A prosthetic foot's ankle clamp is screwed to an upright tab of a carbon blade. This piece goes behind the tab, under the heads of the two screws. Datum: midway between the screws, on the tab's back face.

- Screws 10.5 to each side: M6, 20 long under a head 13 across and 5 high. Each clamps with 10 kN.
- The tab is 7 thick. In front of it the clamp has 8 mm of thread, all of which should be used, with no tip standing out.
- The tab is 42 wide and flat from 4.5 below the datum upward; below that it curves away forward.
- The clamp overhangs the tab from 7.5 above the datum. Its back is 41 wide and lies 7 behind the tab; the two pieces should look like one block.
- Wet use; 1,500 a year.

To finish flush with the clamp, the plate is 7 thick and 41 wide, and its top edge stops 0.1 below the overhang. That edge stays sharp to keep the joint tight to the eye; the other rear edges are rounded by 1.5.

A screw on the plate's surface would reach only 20 - 7 - 7 = 6 mm into the clamp. The heads are therefore sunk by 2 in seats of 13.5, which gives the full 8 mm and leaves the tips level with the clamp's front.

Under each head 10,000 / 98 = about 100 MPa presses on the seat, which suits aluminium 7075. The plate is milled from flat bar, faced to thickness and anodised. It reaches 7.8 below the screws, a little past the flat of the tab, so that the whole flat is backed.

CAD program (build123d, mm):

```python
"""Backing plate."""

import functools
from build123d import *

TOP_T = 7
TAB_END = -15.5
CLAMP_HALF = 20.5
CLAMP_BACK = -10.5
TOP_SCREW_Y, TOP_SCREW_Z = 10.5, -23
BACKING_HOLE = 6.6
BACKING_FOOT, BACKING_SINK, BACKING_CORNER, BACKING_EDGE = -30.5, 2, 3, 1.5
CLAMP_HEAD_D = 13


def rounded(corners):
    """A sketch through (x, y, radius) corners."""
    area = sum(a[0] * b[1] - b[0] * a[1] for a, b in zip(corners, corners[1:] + corners[:1]))
    with BuildSketch() as sketch:
        Polygon(*[corner[:2] for corner in (corners if area > 0 else corners[::-1])], align=None)
        for x, y, radius in corners:
            if radius:
                fillet(sketch.vertices().sort_by_distance((x, y, 0))[0], radius)
    return sketch.sketch


def both_sides(corners):
    """Corners of one half, followed by their mirror images across the x axis."""
    return corners + [(x, -y, radius) for x, y, radius in corners[::-1]]


def upright(sketch, z0, z1):
    """A plan sketch as a solid from z0 to z1."""
    return extrude(Pos(0, 0, z0) * sketch, z1 - z0, dir=(0, 0, 1), mode=Mode.PRIVATE)


BACKING_T = -CLAMP_BACK - TOP_T / 2
BACKING_SINK_D = CLAMP_HEAD_D + 0.5


def backing_plan(past=0):
    """About the screws' centres; x runs up the tab."""
    return rounded(both_sides([(BACKING_FOOT - TOP_SCREW_Z - 0.3, CLAMP_HALF, BACKING_CORNER), (TAB_END - TOP_SCREW_Z - 0.1 + past, CLAMP_HALF, 0)]))


@functools.cache
def make_backing_plate():
    with BuildPart() as plate:
        add(upright(backing_plan(), 0, BACKING_T))
        fillet(plate.edges().group_by(Axis.Z)[-1].sort_by(Axis.X)[:-1], BACKING_EDGE)
        with Locations(*[(0, y, BACKING_T) for y in (-TOP_SCREW_Y, TOP_SCREW_Y)]):
            CounterBoreHole(BACKING_HOLE / 2, BACKING_SINK_D / 2, BACKING_SINK)
    return plate.part


result = make_backing_plate()
```
